This piece stands upright between the two flanges of a subsea lifting beam's end module and carries the shear.

- The flanges' inner faces are 330.2 mm apart; the end plates' inner faces are 3,113.8 mm apart. All are welded to it.
- Shear: 115 kN from a pipe grab and the saw at the beam's end, twice that in a seaway.
- One face carries two 3 kg anodes on 6 mm straps. Each takes two M12 × 25 bolts, 360 mm apart at mid-height. The straps' centres are 1,005.6 and 2,105.6 mm from the near end.
- The other face carries hydraulic lines. Their clamp takes one M8 screw at mid-height, 2,105.6 mm from the near end.
- No anode bolt may come through on the lines' side.
- Works in seawater; four a year.

A plain rectangle fills the space between flanges and end plates, so a wide flat of S355 only needs sawing to 3,113.8 mm. Its 330.2 mm width is the gap between the flanges.

Shear doesn't set the thickness. At double load, 230 kN over 318 × 25.4 mm, measured at an M12 hole, is 28 MPa. The anode bolts ask for more: each goes 25 − 6 = 19 mm into the plate, and 25.4 mm keeps its tip inside, away from the lines.

All five holes lie on the mid-height line, where bending stress is lowest. They are tapped straight through, so no nuts are needed behind the anodes. Tapping follows welding, which keeps heat and spatter off the threads. They are masked when the beam is painted.

The model, in CadQuery:

```python
"""Near web, drawn lying flat: X runs along the beam from the near end, Y up from mid-height, and Z through the thickness."""

import cadquery as cq

SIDES = (-1, 1)
T19 = 19.05
T25 = 25.4
T32 = 31.75
WEB_H = 330.2
WEB_T = T25
ADAPTER_Y = 150
BEAM_START, BEAM_JOINTS, BEAM_END = ADAPTER_Y + T19, (3340, 7640), 11570
MODULES = {"Near": (BEAM_START + T25, BEAM_JOINTS[0] - T32), "Middle": (BEAM_JOINTS[0] + T32, BEAM_JOINTS[1] - T32),
           "Far": (BEAM_JOINTS[1] + T32, BEAM_END - T25)}
ANODES = {"Near": (1200, 2300), "Middle": (4950, 6030), "Far": (8900, 9950)}  # on the +Z face
ANODE_PITCH = 360
LINE_CLAMPS = {"Near": (2300,), "Middle": (3880, 5300, 6350, 7100), "Far": (9300,)}


def module_length(module):
    return MODULES[module][1] - MODULES[module][0]


def anode_screws(y):
    return [(y + k * ANODE_PITCH / 2, 0) for k in SIDES]


module = "Near"

start = MODULES[module][0]
result = (
    cq.Workplane("XY")
    .box(module_length(module), WEB_H, WEB_T, centered=(False, True, False))
    .faces(">Z")
    .workplane(origin=(0, 0, 0))
    .pushPoints([p for y in ANODES[module] for p in anode_screws(y - start)])
    .hole(12)
    .pushPoints([(y - start, 0) for y in LINE_CLAMPS[module]])
    .hole(8)
)
```
